Pan and tilt of a rover's camera head each need a housing that joins motor, gear and output bearings on one axis. From the drive's mounting face at z = 0, a 2.5 mm end shield comes first, with a 25 mm spigot to z = 4.5 and three M2.5 screws on a 33 mm circle. The stator is 25 mm across and ends at z = 17. The rotor's front bearing, 16 mm outside and 5 wide, lies at 19 to 24. Two output bearings of 35 mm bore fill 16 to 26. The gear's fixed ring, 30 mm across and 4.5 long, starts at 26 and takes three M2 screws on a 25.5 mm circle. Its peak torque is 4.8 Nm. From z = 3 on, the output turns round all this in a 44 mm bore. Four a year.

Stator, rotor bearing, gear ring and output bearings all have to share one axis, so I put every seat in one turned piece of 7075-T6, 27.5 mm long.

The rear is 40 mm across and leaves 2 mm to the turning bore. It steps down at z = 16 to 35 mm, and that shoulder locates the output bearings. They sit round the rotor's bearing instead of beyond it, which keeps the drive short.

Inside, the stator slides into 25.05 mm and stops at z = 17. The front bearing has its own 16 mm seat with a lip behind it. The gear ring drops into a 30.05 mm recess, 4 mm deep, so the recess centres it and the M2 screws have only its torque to hold, 4.8 Nm / (3 × 12.75 mm) = 125 N each. The wall round it is still 2.5 mm.

It is turned from both ends and the screw holes are drilled in a jig.

The part in build123d (millimetres):

```python
"""Head motor housing."""

import math
from functools import cache
from build123d import *

PLAY = 0.05
SEAT = 0.01
SMALL_CASE_D = 40
SMALL_STATOR_D = 25
SMALL_MOUNT_PCD = 33
SMALL_SPLINE_PCD = 25.5
SMALL_RING_BORE = 35
SMALL_RING_AT = 16
SMALL_SPLINE_AT = 26
UP = (0, 0, 1)
DOWN = (0, 0, -1)


def sin(angle):
    return math.sin(math.radians(angle))


def cos(angle):
    return math.cos(math.radians(angle))


def spot(at, out=UP):
    """The place of a screw or hole; its z points out of the work."""
    return Plane(at, z_dir=out).location


def circle_of(count, pcd, z=0, start=0, out=UP):
    return [spot((pcd / 2 * cos(a), pcd / 2 * sin(a), z), out) for a in (start + 360 * k / count for k in range(count))]


def lifted(spots, height):
    return [s * Pos(0, 0, height) for s in spots]


def holes(spots, d, depth):
    """Holes into the work, or out of it where depth is negative."""
    with Locations(*lifted(spots, -depth / 2)):
        Cylinder(d / 2, abs(depth), mode=Mode.SUBTRACT)


def outline(corners, plane=Plane.XY):
    """A polygon; a third number rounds that corner."""
    with BuildSketch(plane) as sketch:
        turn = sum(a[0] * b[1] - a[1] * b[0] for a, b in zip(corners, [*corners[1:], corners[0]]))
        Polygon(*[c[:2] for c in (corners if turn > 0 else corners[::-1])], align=None)
        for corner in corners:
            if len(corner) > 2:
                fillet(sketch.vertices().sort_by_distance((*corner[:2], 0))[0], corner[2])
    return sketch.sketch


def half_section(corners):
    """The section of a round piece from (diameter, z) corners; a third number chamfers that corner."""
    points = [Vector(c[0] / 2, c[1]) for c in corners]
    cut = []
    for k, (corner, p) in enumerate(zip(corners, points)):
        cut += [p + (points[(k + n) % len(points)] - p).normalized() * corner[2] for n in (-1, 1)] if len(corner) > 2 else [p]
    return outline([(p.X, p.Y) for p in cut], Plane.XZ)


SMALL_MOUNT_SCREWS = circle_of(3, SMALL_MOUNT_PCD, 0, 90, DOWN)
SMALL_SPLINE_SCREWS = circle_of(3, SMALL_SPLINE_PCD, SMALL_SPLINE_AT, 30)


@cache
def make_head_motor_housing():
    with BuildPart() as housing:
        revolve(half_section([(SMALL_STATOR_D + PLAY, 2.5, 0.4), (SMALL_CASE_D, 2.5, 0.3), (SMALL_CASE_D, SMALL_RING_AT), (SMALL_RING_BORE - 0.03, SMALL_RING_AT), (SMALL_RING_BORE - 0.03, 30, 0.4), (30 + PLAY, 30, 0.3),
                              (30 + PLAY, SMALL_SPLINE_AT), (21.5, SMALL_SPLINE_AT), (21.5, 25), (13.5, 25), (13.5, 24), (16 - SEAT, 24), (16 - SEAT, 19, 0.3), (21, 19), (21, 17), (SMALL_STATOR_D + PLAY, 17)]), Axis.Z)
        holes(lifted(SMALL_MOUNT_SCREWS, -2.5), 2.5, 9)
        holes(SMALL_SPLINE_SCREWS, 2, 6.5)
    return housing.part


result = make_head_motor_housing()
```
